- A Z-shaped steel bracket tows a cable chain. This part stiffens the corner under its shelf, so that the shelf doesn't nod when the chain bounces.
- Datum: the corner where the shelf's underside meets the riser's front. The bend there has a 5 mm inner radius.
- The riser is straight for 43 mm below the shelf, then bends away.
- A nut under the shelf begins 87 mm out from the riser, nearly in line with this part.
- The chain's weight, up to 90 N, acts about 115 mm out.
- The bracket is 4.76 mm mild steel, plated after assembly.
- Two are used on each machine: 120 a year.

A triangular gusset is the least metal that joins two plates at a right angle. Its long leg runs 80 mm under the shelf and stops 7 mm before the nut, so a spanner can still hold it. The short leg is 42 mm, which ends just above the riser's lower bend and keeps the weld on flat metal.

The corner itself is cut off by 8 mm. Without that, the rib would ride on the 5 mm bend and stand away from both plates. The two tips are 6 mm blunt, because a sharp point would burn away in welding.

It is the same S235 and the same 4.76 mm as the bracket. It can be cut by laser from the same sheet, and both sides of the weld heat alike. It is welded in before zinc plating.

The part in CadQuery (millimetres):

```python
"""Tow rib, drawn upside down: from the corner of shelf and riser, x runs out under the shelf and y down the riser."""

import cadquery as cq

STRAP_T = 4.76
SNIPE = 8  # corner cut that clears the bracket's bend
GUSSET_LAND = 6
TOW_RIB_W = 80
TOW_RIB_H = 42


def gusset_outline(width, height, toe=GUSSET_LAND, top=GUSSET_LAND):
    return [(SNIPE, 0), (width, 0), (width, toe), (top, height), (0, height), (0, SNIPE)]


rib = (
    cq.Workplane("XY")
    .polyline(gusset_outline(TOW_RIB_W, TOW_RIB_H))
    .close()
    .extrude(STRAP_T / 2, both=True)
)

result = rib
```
